- Job: on the drive shaft of a tracked wheelchair platform, carry the toothed wheel that drives the rubber track, and one plain disc under the belt's edge.
- Datum: the hub's inner end, z = 0. It butts there on a sleeve, and at z = 84 on a bearing's inner ring.
- Shaft: 30 mm, with an 8 × 7 key 56 long, centred at z = 42 and standing 3 mm proud.
- Toothed wheel: nylon, 20 thick, bore 56, inner face at z = 16, four 9 mm holes on a 76 mm circle. A 6 mm clamp ring lies on its outer face.
- Disc: nylon, 14 thick, bore 50, inner face at z = 64. It must stay in place when the nylon swells.
- Torque: 47 N·m rated, 120 N·m peak, both ways.
- Wet, muddy surroundings.
- 80 a year.

The torque has to pass from a key into a soft plastic wheel, so I give the wheel a broad metal face. I turn the hub from 6061-T6 bar, which needs no coating.

A flange of 95 mm, 10 mm thick, ends at z = 16 and backs the toothed wheel. Its four tapped M8 holes take 35 mm bolts: wheel and ring use 26 mm, which leaves 9 mm in the thread. The body beyond is 55.9 mm, so the wheel slides on and is centred.

At 120 N·m the key pushes with 120 / 0.015 = 8,000 N. On 3 × 48 mm of straight flank that is 56 MPa, well within the alloy. The keyway runs right through, so that a broach can pass.

The disc is pressed on a land of 50.1 mm against a shoulder at z = 64. A groove of 47 mm diameter, 2.15 mm wide, takes a circlip outside it, because a swollen disc loses its grip.

The part in build123d (millimetres):

```python
"""Drive hub. With the sleeve that it butts on it makes up a drum; z runs from the drum's inner end, so the hub's own inner end, the brief's datum, lies at z = 76."""

import math
from build123d import *

LEAD = 0.5  # lead-in chamfer
HULL_Y = 400
WELL_Y = 152
PLATE_T = 8
BAY_IN, BAY_OUT = WELL_Y + PLATE_T, HULL_Y - PLATE_T  # a track runs between these faces
TRACK_Y, ROW_Y = (BAY_IN + BAY_OUT) / 2, 298  # its middle, and its row of windows
TOOTH_T = 20
DRUM_L, DRUM_D, DISC_SEAT, DISC_SEAT_L, DISC_T, DRUM_FLANGE_D, DRUM_FLANGE_T = 160, 56, 50, 20, 14, 95, 10
GROOVE_D = 47
GROOVE_W = 2.15
DISC_IN = DISC_SEAT_L - DISC_T  # from a drum's end
DRUM_IN = TRACK_Y - DRUM_L / 2
SPROCKET_SEAT = ROW_Y - TOOTH_T / 2 - DRUM_IN  # along the drum, from its inner end
HUB_START = 76
SPROCKET_PCD = 76
GRIP = 0.1
SHAFT_D = 30
KEY = (8, 7, 4)


def level(z):
    return Plane.XY.offset(z)


def polar(r, degrees, centre=(0, 0)):
    return centre[0] + r * math.cos(math.radians(degrees)), centre[1] + r * math.sin(math.radians(degrees))


def outline(*corners, bevel=False):
    """A face through corners (u, v), or (u, v, size) where the corner is rounded or bevelled."""
    spots, ends = [Vector(c[0], c[1]) for c in corners], []
    for k, corner in enumerate(corners):
        here, size = spots[k], corner[2] if len(corner) > 2 else 0
        back, on = (spots[k - 1] - here).normalized(), (spots[(k + 1) % len(spots)] - here).normalized()
        half = math.radians(back.get_angle(on)) / 2
        reach = size if bevel or not size else size / math.tan(half)
        ends.append((here + back * reach, here + (back + on).normalized() * (size / math.sin(half) - size) if size else None, here + on * reach))
    edges = []
    for (start, middle, end), (following, _, _) in zip(ends, ends[1:] + ends[:1]):
        if middle is not None:
            edges.append(Edge.make_line(start, end) if bevel else Edge.make_three_point_arc(start, middle, end))
        if (following - end).length > 1e-6:
            edges.append(Edge.make_line(end, following))
    face = Face(Wire(edges))
    return face if face.normal_at().Z > 0 else -face


def profile(*corners):
    """Half the section of a turned piece through (diameter, z), or (diameter, z, chamfer)."""
    return outline(*[(c[0] / 2, *c[1:]) for c in corners], bevel=True)


def pierce(plane, d, *points, reach=8):
    """Round holes through the wall of the open piece that lies on the plane."""
    with Locations(*[plane.location * Pos(*p) for p in points]):
        Cylinder(d / 2, 2 * reach, mode=Mode.SUBTRACT)


def block(xs, ys, zs, mode=Mode.ADD):
    """A block between two values on each axis."""
    with Locations(tuple(sum(pair) / 2 for pair in (xs, ys, zs))):
        Box(*(abs(b - a) for a, b in (xs, ys, zs)), mode=mode)


SPROCKET_SCREWS = [polar(SPROCKET_PCD / 2, 45 + 90 * k) for k in range(4)]
LAND_D = DISC_SEAT + GRIP
DISC_LAND = [(LAND_D, 0, 1), (LAND_D, DISC_IN - GROOVE_W), (GROOVE_D, DISC_IN - GROOVE_W), (GROOVE_D, DISC_IN), (LAND_D, DISC_IN), (LAND_D, DISC_SEAT_L)]


def drum_outside():
    """Corners of a drum from its flange to its outer end; z runs from the inner end."""
    back = SPROCKET_SEAT - DRUM_FLANGE_T
    return [(DRUM_D, back), (DRUM_FLANGE_D, back, LEAD), (DRUM_FLANGE_D, SPROCKET_SEAT, LEAD), (DRUM_D - 0.1, SPROCKET_SEAT), (DRUM_D - 0.1, DRUM_L - DISC_SEAT_L, LEAD),
            *[(d, DRUM_L - z, *c) for d, z, *c in DISC_LAND[::-1]]]


def keyway_depth(bore, key):
    return bore / 2 + key[1] - key[2] + 0.3


def keyway(bore, key, start, end):
    """A keyway through the open hub, toward x."""
    block((0, keyway_depth(bore, key)), (-key[0] / 2, key[0] / 2), (start, end), Mode.SUBTRACT)


with BuildPart() as hub:
    with BuildSketch(Plane.XZ):
        add(profile((SHAFT_D, HUB_START, LEAD), (DRUM_D, HUB_START, LEAD), *drum_outside(), (SHAFT_D, DRUM_L, LEAD)))
    revolve(axis=Axis.Z)
    pierce(level(SPROCKET_SEAT), 8, *SPROCKET_SCREWS, reach=DRUM_FLANGE_T)  # tapped M8
    keyway(SHAFT_D, KEY, HUB_START, DRUM_L)

result = hub.part
```
